Design the piece that joins a servo to a planetary reducer, 900 a year. Take the reducer's rear face as datum, z toward the motor.

The reducer has a 60 mm pilot bore, 8 mm deep, and four M6 holes on 94 mm at 0, 90, 180 and 270 degrees; its body is 110 mm across. Its clamp hub, 42 mm across, stands out to z 22, and the hub's bore ends at z -4. The clamp screw lies at z 13, 14 mm off the axis, and is turned from the side.

The servo has an 80 mm square flange, a 70 mm pilot 3 mm high, four 6.6 mm holes on 90 mm at its corners, and a 19 mm shaft 35 mm long. It weighs 3.4 kg and gets hot. Two metal saddles will draw heat from the adapter's round rim.

The shaft settles the length. It is 35 mm long and the hub's bore ends 4 mm below the reducer's face, so the motor must stand at least 31 mm off. At 32 mm the shaft ends 1 mm short of the floor, and the servo's pilot clears the clamp hub by 7 mm.

The two pilots look opposite ways, so the piece is turned in two chuckings: first the spigot, the reducer's face and the rim, then the servo's recess and face, with the rim in soft jaws bored in place and the finished face against their step. The recess has a position tolerance of 0.03 mm to the spigot, since any error between them would bend the motor's shaft. The rim is 109 mm across, just under the reducer's body. 6061 conducts the motor's heat well to the saddles.

The screws to the reducer pass right through, and their 10 mm heads sit beside the motor's flange with 2 mm to spare. The motor's own screws go into M6 threads 14 mm deep. The 50 mm bore clears the hub and its screw, and a 10 mm side hole lets a key reach that screw.

The model, in OpenSCAD:

```openscad
// Motor adapter.

$fn = 192;

reducer_back = 150;
adapter_d = 109;
adapter_t = 32;
adapter_pilot = 60;
adapter_bore = 50;
adapter_circle = 94;
pilot_l = 4;
servo_pilot = 70;
servo_circle = 90;
clamp_z = 163;
clamp_x = 14;
access_d = 10;
lead = 0.5;  // lead-in chamfer of seats and spigots
servo_thread_d = 6;
servo_thread_l = 14;
clearance_m6 = 6.6;
eps = 0.01;

r = adapter_d / 2;
bore = adapter_bore / 2;
pilot = adapter_pilot / 2 - 0.01;
recess = servo_pilot / 2;

// Places its children evenly on a bolt circle.
module circle_of(diameter, count, start = 0) {
    for (k = [0 : count - 1])
        rotate([0, 0, start + 360 * k / count])
            translate([diameter / 2, 0, 0])
                children();
}

// A hole going down from the level z, open at the top.
module hole(z, d, depth) {
    translate([0, 0, z - depth])
        cylinder(d = d, h = depth + eps);
}

// The round piece, from its half section (radius, z).
module body() {
    rotate_extrude()
        polygon([
            [bore, -pilot_l],
            [pilot - lead, -pilot_l],
            [pilot, lead - pilot_l],
            [pilot, 0],
            [r - lead, 0],
            [r, lead],
            [r, adapter_t - lead],
            [r - lead, adapter_t],
            [recess + lead, adapter_t],
            [recess, adapter_t - lead],
            [recess, adapter_t - pilot_l],
            [bore, adapter_t - pilot_l]
        ]);
}

difference() {
    body();

    // adapter bolts, right through the flange
    circle_of(adapter_circle, 4)
        hole(adapter_t, clearance_m6, adapter_t + eps);

    // servo bolts, blind
    circle_of(servo_circle, 4, 45)
        hole(adapter_t, servo_thread_d, servo_thread_l);

    // access to the clamp screw, from the -y side into the bore
    translate([clamp_x, 0, clamp_z - reducer_back])
        rotate([90, 0, 0])
            cylinder(d = access_d, h = r);
}
```
